The front wheel of a robotic mower is to be made from two equal pieces joined at its middle plane. Design the piece; 12,000 a year are needed.

The axle is a fixed 10 mm rod, 35 mm above the ground. Each piece holds one sealed 10 x 22 x 6 mm ball bearing, whose inner face lies 15 mm from the middle plane. Outside it come a 2 mm sleeve and then a 3 mm pin, 16 mm long, across the axle at 24.7 mm from the middle. The pin stands still while the wheel turns round it. On one side the fork's arm passes 37 mm from the middle plane.

The wheel carries 28 N at rest and about three times that over bumps. It swivels on the spot on soft, wet lawn and must not cut into it.

A wide wheel spares soft turf, so each half is 25 mm wide, with 12 mm left to the fork's arm. Solid, it would be heavy and would sink as it cooled, so it is a hollow shell with 3 mm walls. PA6 is tough against stones and welds well, but on a wet lawn it swells by about 1%: the bearing's seat would grow 0.2 mm, lose its 0.1 mm press and let the bearing turn in it. So the halves are moulded in acetal (POM), which is tough and welds too, but swells about a tenth as much: the seat grows 0.02 mm and keeps 0.08 mm of its press.

The outer edge has a 9 mm radius, so the wheel turns on the spot without digging in.

The bearing's seat is 21.9 mm across, a 0.1 mm press, against a shoulder at 15 mm. Its tube runs on past the bearing and widens slightly, so the 16 mm pin lies mostly inside the wheel, with 3 mm round it, and catches little grass.

To make both halves from one mould, the joint has a tongue 1.5 mm high over nearly half the turn and a matching rebate over the other half. Turned over, one piece fits the next. Both tongues stop the same sideways shift at 0.1 mm, and the opposite shift is stopped only by the tongues' ends: with 1° of room there it would reach 0.6 mm and put the bearings out of line. So the rebate reaches only 0.2° past each end of the tongue, which leaves 0.1 mm there too.

Flat joint faces alone would give an ultrasonic weld nothing to melt, so a pointed ridge 0.5 mm high stands on the face outside the tongue. It runs over a full half turn, 10° past each end of the tongue, and the other piece's ridge closes the rest. Ridges only as long as the tongues would leave two gaps of 20°, 12 mm each, where water could get into the hollow.

The part in OpenSCAD (millimetres):

```openscad
// Caster wheel half, of acetal (POM). Two are welded together at z = 0; each has the seat of a 6900 bearing.

$fn = 180;
eps = 0.01;

WALL = 3;
CASTER_R = 35;
CASTER_HALF = 25;
CASTER_ROUND = 9;
CASTER_SEAT = 15;
// bearing 6900
CASTER_BEARING_D = 22;
CASTER_BEARING_W = 6;
WELD_STEP = 1.5;
CASTER_PRESS = 0.1;
WELD_RIDGE = [0.6, 0.5];  // width and height

draft = 1;
r = (CASTER_BEARING_D - CASTER_PRESS) / 2;
shoulder = CASTER_SEAT;

function slope(degrees) = tan(degrees);

// Half the section of a drafted cone with a round top edge; below lengthens it under z = 0.
module rounded_cone(radius, height, round_r, below = 0) {
    hull() {
        polygon([[0, -below], [radius, -below], [radius, 0], [0, height]]);
        translate([radius - (height - round_r) * slope(draft) - round_r / cos(draft), height - round_r])
            circle(round_r);
    }
}

// The boss around the bearing, which widens towards the wheel's face.
module boss() {
    low = shoulder - 2.5;
    radius = CASTER_BEARING_D / 2 + 3;
    polygon([
        [0, low],
        [radius, low],
        [radius + CASTER_HALF * slope(draft), low + CASTER_HALF],
        [0, low + CASTER_HALF]
    ]);
}

// The way through the hub and the bearing's seat, with a lead-in.
module bore() {
    polygon([
        [-eps, -eps],
        [9.5, -eps],
        [9.5, shoulder],
        [r, shoulder],
        [r, CASTER_SEAT + CASTER_BEARING_W - 0.5],
        [r + 0.5, CASTER_HALF],
        [r + 0.5, CASTER_HALF + eps],
        [-eps, CASTER_HALF + eps]
    ]);
}

// The inner half of the wall over most of half a turn: a tongue on one side, its rebate on the other.
module weld_step(grow, turn) {
    inside = CASTER_R - WALL - 5 * grow;
    middle = CASTER_R - WALL / 2 + grow;
    low = grow > 0 ? -eps : -WELD_STEP;
    high = grow > 0 ? WELD_STEP + grow : eps;
    rotate([0, 0, turn + 10 - 2 * grow])
        rotate_extrude(angle = 160 + 4 * grow)  // the ends centre the halves too
            translate([inside, low])
                square([middle - inside, high - low]);
}

// What the ultrasonic weld melts: half a turn on the face outside the tongue; the other piece's ridge closes the circle.
module weld_ridge() {
    middle = CASTER_R - WALL / 4;
    width = WELD_RIDGE[0];
    height = WELD_RIDGE[1];
    rotate_extrude(angle = 180)
        polygon([
            [middle, -height],
            [middle + width / 2, 0],
            [middle + width / 2, eps],
            [middle - width / 2, eps],
            [middle - width / 2, 0]
        ]);
}

module wheel() {
    rotate_extrude()
        difference() {
            rounded_cone(CASTER_R, CASTER_HALF, CASTER_ROUND);
            difference() {
                rounded_cone(CASTER_R - WALL, CASTER_HALF - WALL, CASTER_ROUND - WALL, below = eps);
                boss();
            }
            bore();
        }
}

union() {
    difference() {
        wheel();
        weld_step(0.1, 180);
    }
    weld_step(0, 0);
    weld_ridge();
}
```
